A resolver's stator has to be turned by hand to its electrical zero and then locked, by three equal pieces set round it.

- The stator is 52 mm across and weighs 190 g. Its end face stands 2 mm above the floor in which the screws are tapped.
- Three M3 threads lie 29.4 mm from the axis, 120° apart.
- Wires leave the stator inside a 45 mm circle.
- A cover closes the space 12 mm above the floor.
- With the screws slack the stator must turn freely; tight, it must not creep under the vibration of a machine at 120 °C.
- The resolver works by magnetic fields, so the piece should not disturb them.

Volume: 9,000 pieces a year.

A round clamp needs no alignment when its screw is tightened, and it can be turned from bar and parted off in one go. 303 stainless cuts well and is practically non-magnetic.

The rim is 12 mm across and 2 mm thick. From its screw at 29.4 mm it reaches in to 23.4, so it laps the stator by 2.6 mm and stays clear of the wires.

A foot of 6.4 mm stands beside the stator with 0.2 mm of clearance, so the stator can turn. The whole piece is 3.7 mm high, and the foot ends 0.3 mm above the floor. The rim therefore always presses first, and the foot then stops the clamp from tipping. The hole is 3.4 mm for the M3 screw.

The part in build123d (millimetres):

```python
"""Resolver clamp. Its rim bears on the resolver's stator, and its foot keeps it from tipping.

It is drawn upside down: z = 0 is the rim's face under the screw's head, and z runs down toward the floor.
RECESS_FLOOR and RESOLVER_AT also count downward, from a plane 7 mm above the floor.
"""

from build123d import *

THREAD = {3: (0.5, 2.5, 3.4), 4: (0.7, 3.3, 4.5), 5: (0.8, 4.2, 5.5), 8: (1.25, 6.8, 9)}
RECESS_FLOOR = 7
RESOLVER_AT = 5
CLAMP_D = 12
CLAMP_T = 2
CLAMP_FOOT = 6.4
CLAMP_GAP = 0.3  # under the foot, so that the rim always presses
CLAMP_H = RECESS_FLOOR - RESOLVER_AT + CLAMP_T - CLAMP_GAP
ON_BASE = (Align.CENTER, Align.CENTER, Align.MIN)

with BuildPart() as clamp:
    Cylinder(CLAMP_D / 2, CLAMP_T, align=ON_BASE)
    Cylinder(CLAMP_FOOT / 2, CLAMP_H, align=ON_BASE)
    Cylinder(THREAD[3][2] / 2, CLAMP_H, align=ON_BASE, mode=Mode.SUBTRACT)

result = clamp.part
```
